A 45 degree brace meets a post in a bolted frame, and its bevelled end can push but not pull. This part ties the two together on their outer sides, which are flush. Both are anodised 45 mm slotted profile for M8 slot nuts, whose teeth bite through the anodising; the nuts sit 4.5 to 9.3 mm below the face, and the slot is 15 mm deep. The datum is the point where the two slot centre lines cross. The post's slot can be used from 28 mm below it, the brace's from 42 mm along it. The pull along the brace reaches about 500 N. The same part is used at the brace's lower end and on both sides of the frame, so it mustn't be handed. It also has to carry the earth connection from one profile to the other. Twenty a year, indoors, with some splashing.

A flat plate does this, and turned over it fits the other side. I put one screw in the post's slot, 47.5 mm below the crossing, and two in the brace's slot, 67 and 107 mm along it. The two keep the brace in line with the plate. The plate could still turn about the post's single screw, but the brace's other end, tied the same way, stops that.

The outline runs 14 mm round the hole centres. That leaves 9.5 mm of metal beside each 9 mm hole and a full seat for an M8 head. Through the narrowest section, 19 × 4 mm, a straight pull of 500 N is under 7 MPa. But the post's screw lies 34 mm beside the brace's line, so the pull also bends the plate. With that, the section through the nearer brace hole sees about 13 MPa, and 5052-H32 yields at about 190. With 4 mm of plate, an M8 × 16 screw reaches 12 mm below the face, right through the nut.

I cut it by laser from 5052, which stands damp air uncoated. It is tumbled to take off the edges and left bare, because anodising would insulate it.

The part in FreeCAD (millimetres):

```python
"""Brace plate. The origin is the post's screw hole, 47.5 below the brief's datum; x points toward the brace, and y up the post."""

import FreeCAD as App
import Part
from FreeCAD import Vector

CLEAR = {3: 3.4, 4: 4.5, 5: 5.5, 6: 6.6, 8: 9, 10: 11}
BRACE_PLATE_T, BRACE_HOLES = 4, [(0, 0), (47.5, 0), (75.5, -28)]  # joining plates
UP = Vector(0, 0, 1)
MARGIN = 14  # from the hole centres to the plate's edge


def at(points, z):
    return [Vector(x, y, z) for x, y in points]


def outline(points, r):
    """Rounded outline at distance r around clockwise points."""
    ends = points[1:] + points[:1]
    normals = [UP.cross(q - p).normalize() for p, q in zip(points, ends)]
    edges = []
    for i, (p, q) in enumerate(zip(points, ends)):
        before, after = normals[i - 1], normals[i]
        middle = (before + after).normalize()
        edges.append(Part.Arc(p + before * r, p + middle * r, p + after * r).toShape())
        edges.append(Part.LineSegment(p + after * r, q + after * r).toShape())
    return Part.Wire(edges)


def drill(shape, points, way, d, depth):
    return shape.cut([Part.makeCylinder(d / 2, depth, p, way) for p in points])


holes = at(BRACE_HOLES, 0)
plate = Part.Face(outline(holes, MARGIN)).extrude(UP * BRACE_PLATE_T)
result = drill(plate, holes, UP, CLEAR[8], BRACE_PLATE_T)
Part.show(result)
```
